This plate ties two guide rods together, is pulled by a drive belt and carries a gripper through an opening 100 mm wide and 40 mm high, indoors, 300 a year. From the middle of its inner face, with x toward a limit-switch tab, it meets 10 mm rods at x = ±25, tapped M6 behind a 7 mm free bore; a 10 mm wide belt with its back at x = 6, and beside it a holder 10.4 mm high with a round end reaching x = 15.95, cross-drilled 2.5 mm at x = 9, 5 and 10 mm deep; a buffer stem 5.5 x 6 mm at x = -10; and the tab, 14.6 mm high and 3 mm thick, its outer face at x = 42.5. Grippers use M5 threads on 68 x 18 mm or M4 screws from behind, and load the plate with 210 N sideways or 180 N vertically, while the belt pulls 165 N.

The rod joints set the thickness: a 5 mm seat, a 3.8 mm floor and a 6.2 mm bore that sinks the M6 head make 15 mm. The seats are 10.02 mm, a close fit that centres the rods. The face is 85 x 29 mm and passes the opening with room.

The belt window goes right through. It is 10.5 mm high, flat at x = 6 and round at the other side, so the holder fills it and keeps the belt on the flat. Small round reliefs in its corners let the belt lie flat. The 2.5 mm pin holes run through the whole height, so pins can be driven out again.

The M5 threads keep 10 mm of length in front of 8 mm bores for M4 heads. A 3 mm deep recess, 15 mm high, stops the tab from turning on its single M3 screw. The buffer hole is 5 mm, tight on its stem.

Aluminium 6061, milled from stock, keeps the moving end light and needs no tooling.

The part in build123d (millimetres):

```python
"""Front plate."""

from build123d import *

PITCH = {3: 0.5, 4: 0.7, 5: 0.8, 6: 1.0}
LEAD_IN = 0.5  # what a seat gets unless told otherwise
FINE_LEAD_IN = 0.3  # chamfer at this plate's seats and outer edges
ROD_PITCH = 50
ROD_XS = (-ROD_PITCH / 2, ROD_PITCH / 2)
PLATE_W, PLATE_H, PLATE_T = 85, 29, 15
ROD_SEAT_D = 10.02
ROD_SEAT_DEPTH = 5
ROD_SCREW_HOLE_D = 6.4
ROD_SCREW_BORE_D, ROD_SCREW_BORE_DEPTH = 11, 6.2
TOOL_HOLES, TOOL_SINK_D = (68, 18), 6.4  # tool face: four M5
TOOL_BORE_D, TOOL_BORE_DEPTH = 8, 5  # for M4 cap screws from behind
BUFFER_X = -10
BUFFER_STEM_L = 6
BUFFER_HOLE_D = 5
TAB_W = 15
TAB_T = 3
TAB_THREAD_DEPTH = 6
BELT_PITCH = 5
BELT_X = 6  # the back of the straight runs
WINDOW_H, WINDOW_X, WINDOW_RELIEF_D = 10.5, 10.75, 2  # WINDOW_X: the middle of its round end
ANCHOR_PIN_D = 2.5
ANCHOR_PIN_X = 9
ANCHOR_PIN_YS = (BELT_PITCH, 2 * BELT_PITCH)  # from the plate's inner face
BASE = (Align.CENTER, Align.CENTER, Align.MIN)
TOP = (Align.CENTER, Align.CENTER, Align.MAX)


def tapped_hole(d, depth):
    """A blind thread at each current place, over its deeper core hole."""
    Hole(d / 2, depth)
    Hole((d - PITCH[d]) / 2, depth + 1.5 * PITCH[d])


def seat(d, depth, lead=LEAD_IN):
    """A flat-bottomed seat with a lead-in, at each current place."""
    Cylinder(d / 2, depth, align=TOP, mode=Mode.SUBTRACT)
    Cone(d / 2, d / 2 + lead, lead, align=TOP, mode=Mode.SUBTRACT)


def corners(w, l):
    return [(x * w / 2, y * l / 2) for x, y in ((-1, -1), (1, -1), (1, 1), (-1, 1))]


def window():
    """The belt window of an end plate, with reliefs that let the belt lie flat."""
    with BuildSketch() as opening:
        with Locations((WINDOW_X, 0)):
            Circle(WINDOW_H / 2)
            Rectangle(WINDOW_H, WINDOW_H, align=(Align.MAX, Align.CENTER), mode=Mode.SUBTRACT)
            Rectangle(WINDOW_X - BELT_X, WINDOW_H, align=(Align.MAX, Align.CENTER))
        with Locations((BELT_X, WINDOW_H / 2), (BELT_X, -WINDOW_H / 2)):
            Circle(WINDOW_RELIEF_D / 2)
    return opening.sketch


def end_plate(window_depth):
    """The plate without its pin holes. The inner face is z = 0, the tool face z = PLATE_T; +y is the plate's top."""
    inner = Plane.XY.rotated((180, 0, 0))
    with BuildPart() as plate:
        Box(PLATE_W, PLATE_H, PLATE_T, align=BASE)
        chamfer(plate.edges().group_by(Axis.Z)[-1] + plate.edges().group_by(Axis.Z)[0], FINE_LEAD_IN)
        extrude(window(), window_depth, mode=Mode.SUBTRACT)
        with Locations((0, 0, PLATE_T)):
            with Locations(*[(x, 0) for x in ROD_XS]):
                CounterBoreHole(ROD_SCREW_HOLE_D / 2, ROD_SCREW_BORE_D / 2, ROD_SCREW_BORE_DEPTH)
            with Locations(*corners(*TOOL_HOLES)):
                CounterSinkHole(2.5, TOOL_SINK_D / 2, counter_sink_angle=90)
        with Locations(inner):
            with Locations(*[(x, 0) for x in ROD_XS]):
                seat(ROD_SEAT_D, ROD_SEAT_DEPTH, FINE_LEAD_IN)
            with Locations(*corners(*TOOL_HOLES)):
                Hole(TOOL_BORE_D / 2, TOOL_BORE_DEPTH)
            with Locations((BUFFER_X, 0)):
                seat(BUFFER_HOLE_D, BUFFER_STEM_L + 1, FINE_LEAD_IN)
        with Locations((PLATE_W / 2, 0, 0)):
            Box(2 * TAB_T, TAB_W, PLATE_T, align=BASE, mode=Mode.SUBTRACT)
        with Locations(Plane((PLATE_W / 2 - TAB_T, 0, PLATE_T / 2), z_dir=(1, 0, 0))):
            tapped_hole(3, TAB_THREAD_DEPTH)
    return plate.part


with BuildPart() as plate:
    add(end_plate(PLATE_T))
    with Locations(*[Plane((ANCHOR_PIN_X, PLATE_H / 2, z), z_dir=(0, 1, 0)) for z in ANCHOR_PIN_YS]):
        Hole(ANCHOR_PIN_D / 2)

result = plate.part
```
